Please design the conductor that joins a breaker's upper fixed contact to the first busbar of a 12 kV panel. It carries 1,250 A continuously, 25 kA for 4 s, and a peak of 63 kA.

The datum is the centre of the contact's rear end, a copper face 34.6 mm across with an M16 thread. An epoxy hood round it leaves a slot 80 mm wide, open upward. The busbar, 80 mm high and 10 mm thick, crosses 375 mm higher up. Its front face lies 10 mm behind the datum, and an M16 bolt goes through its middle. In most panels a second length of busbar is clamped on from the front by the same bolt.

The next phase runs parallel, 210 mm away between centres, and needs 120 mm of air. The room is dry. Yearly need: 800.

Contact and busbar leave exactly 10 mm between their faces, so a straight flat bar 10 mm thick joins them without a bend.

Its width is 60 mm. That gives 1,250 / 600 = 2.1 A/mm². In a fault it is 42 A/mm², and 4 s of that heat the copper by 2.2×10⁻⁸ × (42×10⁶)² × 4 / 3.45×10⁶ = 45 K. The bar has 10 mm to spare on each side in the hood's slot, and 150 mm of air to the next phase.

The peak pushes the phases apart with 2×10⁻⁷ × 63,000² / 0.21 = 3.8 kN/m. The bar takes this on edge: 3.8 × 375² / 8 / 6,000 = 11 MPa.

It is cut from copper ETP bar and pierced with two 17 mm holes for the M16 bolts. The lower end reaches 25 mm past its hole and covers the whole contact face. The upper end reaches 40 mm, level with the top of the busbar, so the lap is 60 × 80 mm. The laps are tinned against oxide, and the bar between them is coated with epoxy.

CAD program (CadQuery, mm):

```python
"""Branch A.

The origin is on the floor, in the plane of the frame's front face; Y runs to the rear and Z up. The brief's datum lies at (0, 877, 1365).
"""

import cadquery as cq

UPPER_ROW = 1365
STROKE, ENGAGE = 200, 20
TULIP_Y, TULIP_LENGTH = 530, 80
CONTACT_LENGTH = 72
BOX_FLOOR_Y = TULIP_Y + TULIP_LENGTH + STROKE - ENGAGE + CONTACT_LENGTH
BOX_END = 15
BAR_Y = BOX_FLOOR_Y + BOX_END
BAR_T = 10
BRANCH_W = 60
BAR_EDGE = 2  # radius of the edges
MAIN_Z = 1740  # middle of the main bar

# From the fixed contact of the upper row to the front face of a main bar, with one M16 to a lap.
low, high = UPPER_ROW - 25, MAIN_Z + 40

result = (
    cq.Workplane("XY", origin=(0, BAR_Y, low))
    .box(BRANCH_W, BAR_T, high - low, centered=(True, False, False))
    .edges("|Z")
    .fillet(BAR_EDGE)
    .faces("<Y")
    .workplane(origin=(0, BAR_Y, 0))
    .pushPoints([(0, UPPER_ROW), (0, MAIN_Z)])
    .hole(17)
)
```
